- End contact for one cell in a robot car's battery box: up to 4 A from the cell to a soldered lead.
- Datum: floor of the notch in the top of a plastic partition, on the partition's cell-side face; mm.
- Partition: up to 1.3 thick from its top to 6 below the datum; the notch, for the contact, is 4.2 wide and 2.1 deep.
- The cell's axis is 7.5 below the datum. One contact meets the cell's cap, 6.6 across and perhaps flat; the other carries a coil spring, 5.8 inside. Either is pressed with 11 N.
- A barb on the partition, 3 wide and 0.7 proud, lies 13.3 to 15.15 below the datum, flat side down.
- Box floor: 17 below the datum.
- Behind the partition, the end wall is 8.6 from the datum face.
- It is pushed in from above, after soldering. 20,000 a year.

One strip has to conduct, clip and take solder, so it is stamped and folded from 0.4 mm brass and nickel plated. Through the 4 mm wide tag, some 13 mm to the solder joint, the resistance is about 0.5 mΩ, so 4 A loses only 2 mV.

The tag fits the notch, which locates the contact sideways, and folds over the partition with a 1.4 mm gap. On the cell's side it widens to a 10 mm plate that ends 0.3 mm above the floor. A window there, 3.3 x 2.15 mm, snaps over the barb with 0.15 mm of play, so the contact cannot lift when a cell is pulled out.

A pressed pip 0.6 mm high does two jobs: it reaches a flat cap, and its 5.6 mm base centres the spring. One shape therefore serves both poles.

Behind the partition the tag turns outward into a 4.4 mm tail with a 1.3 mm hole, so the lead's joint is easy to reach on the bench.

The part in CadQuery (millimetres):

```python
"""Cell contact."""

import cadquery as cq

CELL_Z = 11
PARTITION_H = 18.5
CONTACT_T, CONTACT_W, CONTACT_H, CONTACT_NECK, CLIP_GAP = 0.4, 10, 16.7, 2.5, 1.4
TAG_W, TAG_H, TAG_TAIL, TAG_HOLE_D, TAG_HOLE_END = 4, 6, 4.4, 1.3, 1.6
PIP_D, PIP_H = 4.4, 0.6  # it meets a cell's cap, flat or raised, or centres a spring
BARB_W = 3
BARB_Z = (3.35, 5.2)
BARB_PLAY = 0.15
BARB_WINDOW = (BARB_W + 2 * BARB_PLAY, BARB_Z[1] - BARB_Z[0] + 2 * BARB_PLAY)

t, back = CONTACT_T, -CLIP_GAP - CONTACT_T
tail_end = -CLIP_GAP - TAG_TAIL
foot = [(back, t - TAG_H), (tail_end, t - TAG_H), (tail_end, -TAG_H)]

contact = (
    cq.Workplane("XZ")
    .polyline([(0, -CONTACT_H), (t, -CONTACT_H), (t, t), (back, t), *foot, (-CLIP_GAP, -TAG_H), (-CLIP_GAP, 0), (0, 0)])
    .close()
    .extrude(TAG_W / 2, both=True)
)
for r, corners in ((2 * t, [(t, t), (back, t), (-CLIP_GAP, -TAG_H)]), (t, [(0, 0), (-CLIP_GAP, 0), foot[0]])):
    for x, z in corners:
        contact = contact.edges(cq.selectors.NearestToPointSelector((x, 0, z))).fillet(r)

plate = (
    cq.Workplane("YZ", origin=(0, 0, -(CONTACT_H + CONTACT_NECK) / 2))
    .rect(CONTACT_W, CONTACT_H - CONTACT_NECK)
    .extrude(t)
    .edges("|X")
    .fillet(1)
)
window = (
    cq.Workplane("YZ", origin=(0, 0, sum(BARB_Z) / 2 - PARTITION_H))
    .rect(*BARB_WINDOW)
    .extrude(t)
    .edges("|X")
    .fillet(0.2)
)
pip = cq.Workplane(
    obj=cq.Solid.makeCone(
        PIP_D / 2 + PIP_H, PIP_D / 2, PIP_H, cq.Vector(0, 0, CELL_Z - PARTITION_H), cq.Vector(1, 0, 0)
    )
)
tag_hole = (
    cq.Workplane("XY", origin=(tail_end + TAG_HOLE_END, 0, -TAG_H))
    .circle(TAG_HOLE_D / 2)
    .extrude(t)
)

result = contact.union(plate).cut(window).union(pip.translate((t, 0, 0))).cut(pip).cut(tag_hole)
```
